This is the body of a hand wrench that turns round pipe with a chain. It holds one end of the chain for good, catches the other by any chain pin, and bears on the work.

Widths are centred on the chain's middle plane.
- Work: 33.7 to 90 mm diameter, driven both ways without removal.
- Anchored end: a pin 6.2 mm thick in the middle; the first link's two plates have inner faces 4.3 mm apart and eyes of 6.25 mm radius. The link must swing about 25°.
- Caught end: pin ends of 4.8 mm diameter, usable from 4.0 to 8.7 mm each side. Plates between them are 7.3 mm wide overall.
- Chain: 13.5 mm pitch; plate edges are hollowed to 10 mm radius between pins.
- Loads: 300 N by hand, about 250 mm from the work's centre; 7.5 kN at the anchor, 6.6 kN at the caught pin.
- Limits: 340 mm long, 25 mm thick.
- Damp, oily use; 20,000 a year.

Driving both ways needs two places to rock on, so the jaw has two toothed pads of 32 mm radius with a hollow between. I drop forge the handle in 42CrMo4: at this volume dies pay, and they give an 18 mm head with a 10 mm shank. Draft is 5°, with panels sunk in the shank.

The fits are milled. A 3.8 mm web goes inside the first link, with a 6.4 mm hole for the pin. An 8 mm channel clears the 7.3 mm of plates and leaves a 5 mm hook each side. The seats are 5.4 mm wide and open toward the grip, so tension pulls the pin in; a beak reaches over it. Two saddles of 8 mm radius nest in the plates' hollows and spread the contact.

At the shank's narrowest, 15 mm wide, 300 N × 164 mm gives about 175 MPa. The teeth are broached straight across, then the handle is hardened and chrome plated.

The model, in CadQuery:

```python
"""Handle."""

import cadquery as cq
from math import cos, radians, sin, tan

PITCH = 13.5
COLLAR_D = 6.2
INNER_HOLE = COLLAR_D + 0.2
LENGTH, HEAD_T, SHANK_T = 301, 18, 10
DRAFT, EDGE_R, CROWN = 5, 1.5, 1
NECK_X, NECK_W, SHANK_X, SHANK_W, END_R = 52, 17, 96, 15, 13
HEAD = [(73, NECK_W / 2, 0), (46, NECK_W / 2, 40), (17, 6, 4), (13.5, 15, 3), (5.5, 15, 6),  # as forged, corners (x, y, radius): back and hooks
        (-1.5, 0, 7), (5, -11.5, 16), (18, -15.5, 3), (24.5, -9.5, 3.5),  # nose, front pad, hollow
        (30.5, -22, 4), (39, -28, 20), (57.5, -33, 8.5), (55.5, -17.5, 3)]  # rear pad, heel, and the web's edge
EYE_X, EYE_D, EYE_DRAFT, EYE_R = LENGTH - END_R, 16, 5, 1
PANEL_X, PANEL_RIM, PANEL_END_R, PANEL_R = 88, 4, 14, 2.5
PANEL_TOP, PANEL_FLOOR, PANEL_SLOPE = 5.2, 3.4, 30
ANCHOR, RECESS_R, RECESS_SLOPE = (NECK_X, -11), 6.5, 35
RECESS_FILLET, WEB_STOCK = 3, 1  # as forged
WEB_T, POCKET_W, POCKET_WAY = 3.8, 14, -45  # the web between the first two plates
SADDLE_R, SADDLE_ARC = 8, 100  # the taut chain turns on two saddles, which nest in the waists of its plates
HEEL, NOSE = (46.5, -21.5), (7.5, -5.5)  # their centres; the one in the nose keeps the pins off the hooks' fronts
SEAT, SEAT_D = (11, 9), 5.4
HOOK_LEAN, HOOK_L, BEAK_R = 40, 3, 0.8  # a round beak reaches over the pin, and its underside leads the pin down into the seat
RAMP, RAMP_L, RAMP_R = 8, 6, 25  # the lead into the seat from the back
CHANNEL_W, FLOOR_R, FLOOR_ARC = 8, 150, 19  # for the plates, between the hooks
PADS, PAD_R = [(24.5, 17.5), (52.5, 3.5)], 32  # centres and radius of the toothed arcs
TOOTH_GAPS, FIRST_TOOTH, TOOTH_STEP, TOOTH_DEPTH = 10, 222, 4.5, 1.2  # on each pad; degrees round its centre


def polar(radius, angle, centre=(0, 0)):
    return centre[0] + radius * cos(radians(angle)), centre[1] + radius * sin(radians(angle))


def tooth_outline():
    """What is cut from the jaw: crests and roots in turn along both pads, and two corners in front of them."""
    teeth = [polar(PAD_R - TOOTH_DEPTH * (k % 2), FIRST_TOOTH + k * TOOTH_STEP / 2, pad) for pad in PADS for k in range(2 * TOOTH_GAPS + 1)]
    return [*teeth, (teeth[-1][0], teeth[-1][1] - HEAD_T), (teeth[0][0] - HEAD_T, teeth[0][1])]


def head_outline(z):
    """The head's outline at height z, drawn in by the draft, with its corners rounded."""
    inset = z * tan(radians(DRAFT))
    points = [cq.Vector(x, y) for x, y, _ in HEAD]
    outline = cq.Workplane(origin=(0, 0, z))
    for i, (_, _, radius) in enumerate(HEAD):
        before = (points[i] - points[i - 1]).normalized()
        after = (points[(i + 1) % len(points)] - points[i]).normalized()
        turn = before.cross(after).z  # positive at outer corners
        corner = points[i] + (after - before) * (inset / turn)
        if radius == 0:
            outline = outline.moveTo(corner.x, corner.y)
            continue
        reach = (radius * abs(turn) - inset * turn) / (1 + before.dot(after))
        start, end = corner - before * reach, corner + after * reach
        outline = outline.lineTo(start.x, start.y).tangentArcPoint((end.x, end.y), relative=False)
    return outline.close().val()


def shank_section(x, width, thickness, crown):
    """The upper half of the neck or shank at x, with flat or crowned sides."""
    foot = cq.Vector(width / 2, 0, 0)
    top = cq.Vector(width / 2 - thickness / 2 * tan(radians(DRAFT)) - crown, thickness / 2, 0)
    if crown:
        side = cq.Edge.makeTangentArc(foot, cq.Vector(*polar(1, 90 + DRAFT)), top)
    else:
        side = cq.Edge.makeLine(foot, top)
    wire = cq.Wire.assembleEdges([
        side,
        cq.Edge.makeLine(top, cq.Vector(-top.x, top.y, 0)),
        side.mirror("YZ"),
        cq.Edge.makeLine(cq.Vector(-foot.x, 0, 0), foot),
    ])
    face = cq.Face.makeFromWires(wire)
    face = face.fillet2D(EDGE_R, [v for v in face.Vertices() if v.Center().y > thickness / 4])
    return face.moved(cq.Location(cq.Plane(origin=(x, 0, 0), xDir=(0, 1, 0), normal=(1, 0, 0))))


def half_forging():
    """The handle above the parting, as forged."""
    # Head, cut back where the neck takes over
    part = (
        cq.Workplane(cq.Solid.makeLoft([head_outline(0), head_outline(HEAD_T / 2)], True))
        .faces(">Z").edges().fillet(EDGE_R)
        .cut(cq.Workplane().box(SHANK_X - NECK_X, NECK_W, HEAD_T, centered=False)
             .translate((NECK_X, EDGE_R - NECK_W / 2, 0)))
    )
    # Neck, sweeping down to the tapered shank and its round end
    neck = [shank_section(NECK_X + (SHANK_X - NECK_X) * f, SHANK_W + (NECK_W - SHANK_W) * (1 - f) ** 2,
                          SHANK_T + (HEAD_T - SHANK_T) * (1 - f) ** 2, CROWN * f) for f in (0, 0.5, 1)]
    part = part.union(cq.Solid.makeLoft([section.outerWire() for section in neck]))
    start = shank_section(SHANK_X, SHANK_W, SHANK_T, CROWN)
    end = shank_section(EYE_X, 2 * END_R, SHANK_T, CROWN)
    part = part.union(cq.Solid.makeLoft([start.outerWire(), end.outerWire()]))
    half_end = end.intersect(cq.Solid.makeBox(2, 2 * END_R, HEAD_T, cq.Vector(EYE_X - 1, -2 * END_R, -1))).Faces()[0]
    part = part.union(cq.Solid.revolve(half_end, 180, cq.Vector(EYE_X, 0, 0), cq.Vector(EYE_X, 0, 1)))
    # Sunken panel
    near, far = SHANK_W / 2 - PANEL_RIM, END_R - PANEL_RIM
    panel = (
        cq.Sketch()
        .polygon([(PANEL_X, -near), (EYE_X, -far), (EYE_X, far), (PANEL_X, near), (PANEL_X, -near)])
        .push([(EYE_X, 0)]).circle(PANEL_END_R, mode="s")
        .reset().vertices().fillet(PANEL_R).reset()
    )
    part = part.cut(
        cq.Workplane(cq.Plane(origin=(0, 0, PANEL_TOP), xDir=(1, 0, 0), normal=(0, 0, -1)))
        .placeSketch(panel).extrude(PANEL_TOP - PANEL_FLOOR, taper=PANEL_SLOPE)
    )
    part = part.edges(cq.selectors.BoxSelector(
        (PANEL_X - 1, -END_R, PANEL_FLOOR - 0.1), (EYE_X, END_R, PANEL_FLOOR + 0.1), boundingbox=True)).fillet(EDGE_R)
    # Hanging hole
    part = part.cut(cq.Solid.makeCone(EYE_D / 2, EYE_D / 2 + SHANK_T * tan(radians(EYE_DRAFT)), SHANK_T,
                                      cq.Vector(EYE_X, 0, 0)))
    reach = EYE_D / 2 + EYE_R
    part = part.edges(cq.selectors.BoxSelector(
        (EYE_X - reach, -reach, SHANK_T / 2 - 0.1), (EYE_X + reach, reach, SHANK_T / 2 + 0.1), boundingbox=True)).fillet(EYE_R)
    # Anchor recess
    recess = cq.Solid.makeCone(RECESS_R, RECESS_R + HEAD_T * tan(radians(RECESS_SLOPE)), HEAD_T,
                               cq.Vector(*ANCHOR, WEB_T / 2 + WEB_STOCK))
    return part.cut(cq.Workplane(recess).faces("<Z").edges().fillet(RECESS_FILLET))


def hooks():
    """What is milled off the hooks: beak, underside, seat, and the ramp that runs out along the back."""
    seat_start = polar(SEAT_D / 2, 90 + HOOK_LEAN, SEAT)
    seat_end = polar(SEAT_D / 2, 270 - RAMP, SEAT)
    under = polar(HOOK_L, HOOK_LEAN, seat_start)
    beak = polar(BEAK_R, HOOK_LEAN, polar(BEAK_R, HOOK_LEAN + 90, under))
    tip = polar(RAMP_L, HOOK_LEAN + 90, beak)
    ramp = polar(RAMP_L, -RAMP, seat_end)
    back = polar(RAMP_R, 3 * RAMP - 90, polar(RAMP_R, 90 - RAMP, ramp))
    return (
        cq.Workplane()
        .moveTo(*tip).lineTo(*beak)
        .tangentArcPoint(under, relative=False)
        .lineTo(*seat_start)
        .tangentArcPoint(seat_end, relative=False)
        .lineTo(*ramp)
        .tangentArcPoint(back, relative=False)
        .lineTo(*polar(2 * HEAD_T, 90, back))
        .lineTo(*polar(2 * HEAD_T, 90, tip))
        .close()
        .extrude(HEAD_T / 2, both=True)
    )


def channel():
    start, top = polar(SADDLE_R, 90 + SADDLE_ARC, NOSE), polar(SADDLE_R, 90, NOSE)
    end = polar(FLOOR_R, FLOOR_ARC - 90, polar(FLOOR_R, 90, top))
    return (
        cq.Workplane()
        .moveTo(*start)
        .threePointArc(polar(SADDLE_R, 90 + SADDLE_ARC / 2, NOSE), top)
        .tangentArcPoint(end, relative=False)
        .lineTo(*polar(2 * HEAD_T, 120, end))
        .lineTo(*polar(2 * HEAD_T, 120, start))
        .close()
        .extrude(CHANNEL_W / 2, both=True)
    )


def heel():
    start, side = polar(SADDLE_R, -SADDLE_ARC, HEEL), polar(SADDLE_R, 0, HEEL)
    end = polar(POCKET_W / 2, 180 - SADDLE_ARC / 2, polar(POCKET_W / 2, 0, side))
    return (
        cq.Workplane()
        .moveTo(*start)
        .threePointArc(polar(SADDLE_R, -SADDLE_ARC / 2, HEEL), side)
        .tangentArcPoint(end, relative=False)
        .lineTo(*polar(2 * HEAD_T, -50, end))
        .lineTo(*polar(2 * HEAD_T, -50, start))
        .close()
        .extrude(HEAD_T / 2, both=True)
    )


# Pocket for the first plate
pocket = (
    cq.Workplane(origin=(*polar(PITCH / 2, POCKET_WAY, ANCHOR), WEB_T / 2))
    .slot2D(PITCH + POCKET_W, POCKET_W, POCKET_WAY)
    .extrude(HEAD_T)
)
part = half_forging().cut(pocket)
part = part.mirror("XY", union=True)  # the underside
part = part.cut(cq.Workplane().moveTo(*ANCHOR).circle(INNER_HOLE / 2).extrude(HEAD_T, both=True))
# Hooks, the channel between them, and the heel's saddle
part = part.cut(hooks()).cut(channel()).cut(heel())
# Teeth, sharp across the whole jaw
part = part.cut(cq.Workplane().polyline(tooth_outline()).close().extrude(HEAD_T / 2, both=True))

result = part
```
